Design the running surface of a roller for an omnidirectional wheel. Eight rollers stand at 45° to the wheel's axis, their middles on a 125 mm radius, and together they must roll as a circle of 160 mm radius without a bump at the change from one to the next.

The steel core is 162 mm long. It is 40 mm across for 20 mm to either side of its middle, tapers to 30 mm at 56, and stays 30 to its ends. On each side it has three grooves, 3 mm wide, starting 8, 30 and 46 mm from the middle, with floors 38, 34.4 and 30 mm across.

One roller at a time carries 7.25 kN, or 9.8 kN in braking, at 1 m/s on smooth concrete. The wheel's metal rim is only 5 mm smaller in radius than the rolling circle and must never touch the floor. We use 1,600 a year.

The tread has to be round enough to hand over smoothly and hard enough to keep the rim off the floor. I mould polyurethane of 98 Shore A directly on the primed core; the grooves key it as well as the bond.

The profile is an arc through 70 mm diameter in the middle and 47 mm at the ends, 161 mm apart. A wheel with eight rollers hands over 22.5° from each one's middle position. The contact is then 78 mm along the roller, where the arc still gives the 160 mm circle, and 2.5 mm of tread remains beyond it.

Rubber thickness is 15 mm in the middle and about 9 mm at the hand-over. I estimate 8 to 9 % squeeze in the middle under the steady load, about 1.3 mm of the 5 mm available. That is to be tested.

At this volume a two-part mould pays. It parts in a plane through the roller's axis, so the barrel has no undercut, and the end faces slope by 0.5 mm to release.

CAD program (OpenSCAD, mm):

```openscad
// Roller tread.

$fn = 96;

WHEEL_R = 160;
ROLLER_CIRCLE = 125;
// the barrels together roll as a circle, and hand over before their ends
TREAD_R = WHEEL_R - ROLLER_CIRCLE;
TREAD_END_R = 23.5;
TREAD_HALF = 80.5;
CORE_D = 40;
CORE_END_D = 30;
CORE_BELT = 40;
CORE_NECK = 56;
// where each begins; they key the tread
CORE_GROOVES = [8, 30, 46];
CORE_GROOVE_W = 3;
CORE_GROOVE_DEPTH = 1;

function core_radius(z) =
    CORE_D / 2 - (CORE_D - CORE_END_D) / 2 * max(min(z, CORE_NECK) - CORE_BELT / 2, 0) / (CORE_NECK - CORE_BELT / 2);

function groove_floor(z) = round((core_radius(z + CORE_GROOVE_W) - CORE_GROOVE_DEPTH) * 10) / 10;

// The grooves that begin between two heights, as [r, z] going up.
function grooves(low, high) = [
    for (z = CORE_GROOVES) if (z >= low && z < high) each [
        [core_radius(z), z],
        [groove_floor(z), z],
        [groove_floor(z), z + CORE_GROOVE_W],
        [core_radius(z + CORE_GROOVE_W), z + CORE_GROOVE_W]
    ]
];

// The core's outline with its grooves, as [r, z] from z = end down to -end.
function core_outside(end) =
    let (half = [
        each grooves(0, CORE_BELT / 2),
        [CORE_D / 2, CORE_BELT / 2],
        each grooves(CORE_BELT / 2, CORE_NECK),
        [CORE_END_D / 2, CORE_NECK],
        each grooves(CORE_NECK, end),
        [CORE_END_D / 2, end]
    ])
    [
        for (i = [len(half) - 1 : -1 : 0]) half[i],
        for (p = half) [p[0], -p[1]]
    ];

// The barrel's outline, as [r, z] from its lower end to its upper end.
function barrel(steps = 48) =
    let (
        rise = TREAD_R - TREAD_END_R,
        arc_r = (TREAD_HALF * TREAD_HALF + rise * rise) / (2 * rise),
        half_angle = asin(TREAD_HALF / arc_r)
    )
    [
        for (i = [0 : steps])
            let (a = half_angle * (2 * i / steps - 1))
            [TREAD_R - arc_r + arc_r * cos(a), arc_r * sin(a)]
    ];

// 15 thick in the middle, 13.7 at 60 from it and 9.2 where it hands over.
// A laden wheel's 7.3 kN squeeze it by 8 to 9 % in the middle and 12 to 14 % there.
module roller_tread() {
    rotate_extrude()
        polygon(concat(barrel(), core_outside(TREAD_HALF + 0.5)));  // the end faces have draft
}

roller_tread();
```
